The rover's side walls are 1.5 mm sheet and carry the lid with its payload. At four points a side this load has to pass into a 6 mm plate of 7075 aluminium behind the wall. Your part bridges the gap.

From the plate's outer face to the wall's inner face is 7.5 mm. The plate has a 10 mm through hole at each point. The wall has a 5.5 mm hole in line with it, and is held by an M5 × 12 button-head screw from outside. Nothing may stand out behind the plate. If a jolt doubles the weight of lid and payload while it all rests on one side, each point takes 230 N downward at the wall. The part must stay in place while the wall is off. Sixteen a year.

I make it a turned stud with a shoulder. Its spigot is pressed into the plate's hole and its flange stands against the plate, so the fitter doesn't have to hold it while he fits the wall.

The spigot measures 10.04 mm for the press fit. It is 5.5 mm long and ends 0.5 mm below the plate's far face. The flange is 7.5 mm high, exactly the gap, so the screw clamps the wall without drawing it in. Its 18 mm diameter gives the thin sheet a broad seat. Once the wall is on, it also keeps the stud from working out.

An M5 thread runs right through, and the screw can use 10.5 mm of it. At the root 230 N × 8.25 mm bends a 10 mm section with a 5 mm bore by 21 MPa. That is little for 303 stainless, which turns well and holds the thread through many removals.

The model, in build123d:

```python
"""Wall stud."""

import functools
from build123d import *

LEAD_IN = 0.5
SHEET = 1.5
HALF_WIDE = 297
INSIDE = HALF_WIDE - SHEET
CHASSIS_OUT = 282
CHASSIS_T = 6
STUD_D = 10
STUD_FLANGE_D = 18
piece = functools.cache


def turned(profile, base=0):
    """Revolves (diameter, station) corners about z; station `base` lies at z = 0."""
    with BuildSketch(Plane.XZ) as section:
        Polygon(*[(d / 2, z - base) for d, z in profile], align=None)
    return revolve(section.sketch, Axis.Z)


C = LEAD_IN
STUD_STAND, STUD_SPIGOT = INSIDE - CHASSIS_OUT - CHASSIS_T, CHASSIS_T - 0.5
STUD_OUTSIDE = [(STUD_D - 0.96, -STUD_SPIGOT), (STUD_D + 0.04, C - STUD_SPIGOT), (STUD_D + 0.04, 0), (STUD_FLANGE_D, 0), (STUD_FLANGE_D, STUD_STAND - C),
                (STUD_FLANGE_D - 2 * C, STUD_STAND)]


@piece
def make_wall_stud():
    """Carries the tub's side, with lid and payload, on the chassis plate. The wall keeps it from working out."""
    with BuildPart() as part:
        turned([(5, -STUD_SPIGOT), *STUD_OUTSIDE, (5, STUD_STAND)])
    return part.part


result = make_wall_stud()
```
